A stepper motor stands on a printer's 6 mm top plate with its shaft down and drives a belt underneath. Please design what holds it and lets us tighten the belt.

Datum: the motor's axis at the plate's upper face, -y toward the pull. The motor is 42.3 square, with four M3 threads, 4.5 deep, on a 31 square and a pilot 22 across and 2 high. Below it the plate has a slot that passes the 16 mm pulley. Two M4 clearance holes lie at (±34, -7). The motor should move about 2 mm outward from its middle position to tighten, and as far inward as there is room. Two screw heads, 5.7 across, stand on the plate at (±25.7, -25).

The belt pulls with up to 80 N. Allow 60 °C at the motor's face. Ten a year.

At 60 °C PLA would soften, so this is PETG, printed solid.

The plate slides flat on the sheet below, so nothing may stick out underneath. The motor's four M3 screws are countersunk from below: 1.7 mm deep in a 4 mm plate, which leaves 2.3 under them. An M3 x 8 then enters the motor by 4 mm, short of its 4.5 mm threads.

Ears widen the plate to 84 mm and carry two slots for M4 screws, 4 mm between centres, so the motor could move 2 mm each way. Inward, the plate's edge meets the two screw heads after 1 mm. I accept that, since tightening goes outward.

It is printed with the motor's face down, so that face is flat and the countersinks lie open on top.

The part in build123d (millimetres):

```python
"""Motor plate."""

from functools import cache
from build123d import *

M3_HOLE = 3.4
M4_HOLE = 4.5
CSK_D = 6.8  # ISO 10642 M3
NEMA = 42.3
NEMA_HOLES = 31
NEMA_PILOT = 22
THETA_MOTOR_Y = 188
MOUNT_T, MOUNT_W, MOUNT_SCREW, MOUNT_TRAVEL = 4, 84, (34, 181), 4
CUT = Mode.SUBTRACT
FLIP = Rot(180, 0, 0)


def grid(w, h):
    return [(x, y) for x in (-w / 2, w / 2) for y in (-h / 2, h / 2)]


NEMA_GRID = grid(NEMA_HOLES, NEMA_HOLES)


@cache
def make_motor_plate():
    half, ear = NEMA / 2, MOUNT_SCREW[1] - THETA_MOTOR_Y
    with BuildPart() as plate:
        with BuildSketch() as plan:
            Rectangle(NEMA, NEMA)
            with Locations((0, -half)):
                Rectangle(MOUNT_W, 2 * (half + ear) - 3, align=(Align.CENTER, Align.MIN))
            fillet(plan.vertices(), 3)
            Circle(NEMA_PILOT / 2 + 0.15, mode=CUT)
            with Locations((-MOUNT_SCREW[0], ear), (MOUNT_SCREW[0], ear)):
                SlotCenterToCenter(MOUNT_TRAVEL, M4_HOLE, rotation=90, mode=CUT)
        extrude(amount=MOUNT_T)
        with Locations(*[Pos(*p) * FLIP for p in NEMA_GRID]):
            CounterSinkHole(M3_HOLE / 2, CSK_D / 2, MOUNT_T, 90)
    return plate.part


result = make_motor_plate()
```
